The clamping bar of our sheet metal brake is soft aluminium. Its nose needs a face that steel sheet can be folded round, and that a user can renew.

The bar is 3244 long. Measure from the centre of its nose radius, which is R1.2:
- The flat sole runs back 24, then turns up at 15° for 3.
- The top rises from the nose at 22° to the sole, up to a knee 14.5 back. Behind the knee it falls at 12° for 5 and ends at a step 2.6 high.

The folded sheet should get an inside radius of 2. The nose presses with up to 18.1 kN over 3.2 m, and hems are squeezed against it. Rain and wet sheet are normal. There must be no screw heads on the working faces. We need 400 a year.

A bar radius of 1.2 and a fold radius of 2 leave 0.8 for the strip. I take 0.8 stainless 304: it does not rust, and it resists denting better than the aluminium under it. The section is constant over 3244, and 400 a year is about 1,300 m, so it is roll formed from coil.

It wraps the nose and holds by its own spring:
- A hook 4 long lies in the 12° fall behind the knee.
- A lip 3 long turns up at 15° behind the sole.
- The angle between the two flats is 21.6°, against the bar's 22°, so the strip grips when it is pushed on from the front.

Nothing stands out of the sole or the nose. A worn strip pulls out endwise.

The model, in CadQuery:

```python
"""Nose strip. Formed a little tighter than the nose, so that it grips; its two edges snap in behind knee and heel.

The centre of the nose radius is at y = 2, z = 2.3; y runs back and z up, and x = 0 is the middle of the length.
"""

from math import cos, radians, sin, tan
import cadquery as cq

overall_length = 3250
cap_t = 3
bed_length = overall_length - 2 * cap_t
jaw_gap = 0.3  # from the top of the bed, z = 0, up to the strip's sole, with the brake locked and empty
nose_r, nose_angle, strip_t, strip_pinch = 2, 22, 0.8, 0.4
sole_z, core_r = jaw_gap + strip_t, nose_r - strip_t
knee_y, hook_length, hook_angle = 16.5, 4, 12
heel_y, heel_lip, heel_angle = 29, 3, 15


def turned(u, v, angle, origin):
    a = radians(angle)
    return origin[0] + u * cos(a) - v * sin(a), origin[1] + u * sin(a) + v * cos(a)


def nose_corners(angle):
    """Apex and knee of the wedge inside the nose strip."""
    apex_y = nose_r - core_r / tan(radians(angle / 2))
    return (apex_y, sole_z), (knee_y, sole_z + (knee_y - apex_y) * tan(radians(angle)))


def bend(corner):
    """Selects the long edge through a corner (y, z) of the profile."""
    return cq.selectors.NearestToPointSelector((0, *corner))


angle = nose_angle - strip_pinch
apex, knee = nose_corners(angle)
outer_apex = (nose_r - nose_r / tan(radians(angle / 2)), jaw_gap)
outer_knee = turned(-strip_t * tan(radians((angle + hook_angle) / 2)), strip_t, -hook_angle, knee)
heel = (heel_y - heel_lip, sole_z)
outer_heel = (heel[0] + strip_t * tan(radians(heel_angle / 2)), jaw_gap)

# the inner bends come first: the outer apex is cut back past the sharp inner one
result = (
    cq.Workplane("YZ", origin=(-bed_length / 2, 0, 0))
    .polyline([
        turned(hook_length, 0, -hook_angle, knee), knee, apex, heel,
        turned(heel_lip, 0, heel_angle, heel), turned(heel_lip, -strip_t, heel_angle, heel), outer_heel,
        outer_apex, outer_knee, turned(hook_length, strip_t, -hook_angle, knee)])
    .close()
    .extrude(bed_length)
    .edges(bend(knee) + bend(apex) + bend(heel))
    .fillet(core_r)
    .edges(bend(outer_heel) + bend(outer_apex) + bend(outer_knee))
    .fillet(nose_r)
)
```
